Inside a servo gearbox, an intermediate shaft takes torque from one wheel and passes it to the next by a small pinion. Heights run from the lower bush's flange face.

- Bushes: 4 mm bore, its edge rounded by 0.5 mm at the flange, 4 mm long, flange faces at 0 and 20.7 mm. End play 0.2 mm.
- Wheel carried: bore 5.4 mm, left soft, from 11.05 to 14.25 mm; it is fitted from the lower end and must sit square.
- Gear driven: 31 teeth, module 0.7, 20°, profile shift −0.35, from 14.7 to 20.2 mm, axis 14.35 mm away. Ratio 3.1.
- Another gear, 27.44 mm across, turns beside the shaft from 0.65 to 10.65 mm, with its axis 16.61 mm away. It must not touch.
- Peak torque 1.6 N·m, greased.
- 3,000 a year.

Ratio and centre distance leave a pinion of 10 teeth with a root of only 5.7 mm. Bored for a 4 mm shaft, it would keep less than 0.9 mm of wall, so I cut the teeth on the shaft itself. It is turned and hobbed from 16MnCr5, then case-hardened, and its journals are ground between centres. The centre holes are 60° cones, 1.4 mm across and 1.2 mm deep, to fit the usual centres; in 90° cones, 0.7 mm deep, these would touch only with their points.

A profile shift of +0.35 relieves undercut and matches the wheel's −0.35. Taking 0.1 module off the tips keeps them from becoming too narrow.

The carried wheel presses onto a knurled seat of 5.43 mm, against the end of the teeth, which holds it square. Torque passes straight from seat to teeth, so the long shank below carries none and can be slim. At 5.2 mm it lets the wheel slide over it and clears the neighbouring gear, with about 0.2 mm left at the taper.

The journals are 3.97 mm, for 0.03 mm of play.

The part in build123d (millimetres):

```python
"""Second pinion, drawn upside down: z = 0 is the end of its upper journal, 24.5 above the lower bush's flange face, and z runs down.

The heights named below count up from the gear case's back, 3.55 under that face.
"""

import math
from build123d import *

LEAD_IN = 0.3  # chamfer on the journals' ends
CASE_H = 25
BUSH_T = 2
BUSH_SEAT = 2
MEDIUM_BUSH = (4, 5.5, 9)
WRAPPED_L = 4
WRAPPED_T = 0.75
POST_TOP = 2.8
JOURNAL_PLAY, JOURNAL_R, PINION_CENTRE_D = 0.03, 0.3, 1.4
CENTRE_ANGLE = 60  # of the centre holes, as the grinding centres have it
THRUST_SHIM_T = 0.2
END_PLAY = 0.2
PRESSURE_ANGLE, SHIFT, BACKLASH = 20, 0.35, 0.04
TOPPING = 0.1  # modules taken off the pinions' tips, for a wider land
SECOND_WHEEL_W = 3.2
SECOND_MODULE = 0.7
SECOND_PINION_TEETH = 10
OUTPUT_GEAR_W = 10
SECOND_SEAT = 5.4
SECOND_SHANK = 5.2
SEAT_TAPER = 0.8
GEAR_PRESS = 0.03  # the shafts' seats are turned larger by this; their knurl, which stands 0.1 higher, is drawn smooth


def polar(centre, radius, degrees):
    return centre[0] + radius * math.cos(math.radians(degrees)), centre[1] + radius * math.sin(math.radians(degrees))


LAND, GEAR_GAP = 0.3, 0.4  # from a shaft's shoulder to its gear, and between wheels that overlap
SHAFT_FOOT = POST_TOP + WRAPPED_T
SHAFT_TOP = CASE_H - WRAPPED_T - END_PLAY
OUTPUT_GEAR_Z = BUSH_SEAT + BUSH_T + THRUST_SHIM_T
SECOND_WHEEL_Z = OUTPUT_GEAR_Z + OUTPUT_GEAR_W + GEAR_GAP
SECOND_PINION_Z = SECOND_WHEEL_Z + SECOND_WHEEL_W
SECOND_PINION_W = SHAFT_TOP - LAND - SECOND_PINION_Z
SECOND_KNURL = SECOND_SEAT + GEAR_PRESS
SECOND_TAIL = [(SECOND_KNURL, 0), (SECOND_KNURL, SECOND_WHEEL_W), (SECOND_SHANK, SECOND_WHEEL_W + SEAT_TAPER), (SECOND_SHANK, SECOND_PINION_Z - SHAFT_FOOT)]


def slope(degrees):
    return math.tan(math.radians(degrees))


def tip_diameter(module, teeth, shift, helix=0, topping=0):
    return module * (teeth / math.cos(math.radians(helix)) + 2 + 2 * shift - 2 * topping)


def gear_outline(module, teeth, shift, helix=0, topping=0):
    """Involute teeth, the first one on +x."""
    pitch = module * teeth / math.cos(math.radians(helix)) / 2
    base = pitch * math.cos(math.radians(PRESSURE_ANGLE))
    tip = tip_diameter(module, teeth, shift, helix, topping) / 2
    root = tip - (2.25 - topping) * module
    thickness = math.pi * pitch / teeth + 2 * shift * module * slope(PRESSURE_ANGLE) - BACKLASH

    def half_angle(radius):
        roll, at_pitch = math.acos(min(base / radius, 1)), math.radians(PRESSURE_ANGLE)
        return math.degrees(thickness / 2 / pitch + math.tan(at_pitch) - at_pitch - math.tan(roll) + roll)

    foot = root + 0.3 * module  # where the round root meets the flank
    radii = [foot + (tip - foot) * k / 5 for k in range(6)]
    with BuildSketch() as outline:
        with BuildLine():
            for k in range(teeth):
                middle = 360 * k / teeth
                rising = [polar((0, 0), r, middle - half_angle(r)) for r in radii]
                falling = [polar((0, 0), r, middle + half_angle(r)) for r in reversed(radii)]
                Spline(*rising)
                RadiusArc(rising[-1], falling[0], -tip)
                Spline(*falling)
                ThreePointArc(falling[-1], polar((0, 0), root, middle + 180 / teeth), polar((0, 0), foot, middle + 360 / teeth - half_angle(foot)))
        make_face()
    return outline.sketch


def pinion_outline(width, bush, tail, stock=0):
    """A pinion's shaft before and behind its teeth, as radius and z; stock lies on the journals."""
    journal, land, teeth = (bush[0] - JOURNAL_PLAY) / 2 + stock, tail[0][0] / 2, WRAPPED_L + LAND
    shoulder = teeth + width + tail[-1][1]
    end = shoulder + WRAPPED_L
    return ([(journal - LEAD_IN, 0), (journal, LEAD_IN), (journal, WRAPPED_L), (land, WRAPPED_L), (land, teeth)],
            [*[(d / 2, teeth + width + z) for d, z in tail], (journal, shoulder), (journal, end - LEAD_IN), (journal - LEAD_IN, end)])


module = SECOND_MODULE
teeth = SECOND_PINION_TEETH
width = SECOND_PINION_W
bush = MEDIUM_BUSH
tail = SECOND_TAIL

before, behind = pinion_outline(width, bush, tail)
centre, end = PINION_CENTRE_D / 2, behind[-1][1]
centre_depth = centre / slope(CENTRE_ANGLE / 2)
with BuildPart() as gear:
    with BuildSketch(Plane.XZ) as section:
        Polygon((0, centre_depth), (centre, 0), *before, *behind, (centre, end), (0, end - centre_depth), align=None)
        fillet([section.vertices().sort_by_distance(corner)[0] for corner in (before[2], behind[-3])], JOURNAL_R)
    revolve(axis=Axis.Z)
    with BuildSketch(Plane.XY.offset(WRAPPED_L + LAND)):
        add(gear_outline(module, teeth, SHIFT, topping=TOPPING))
    extrude(amount=width)

result = gear.part
```
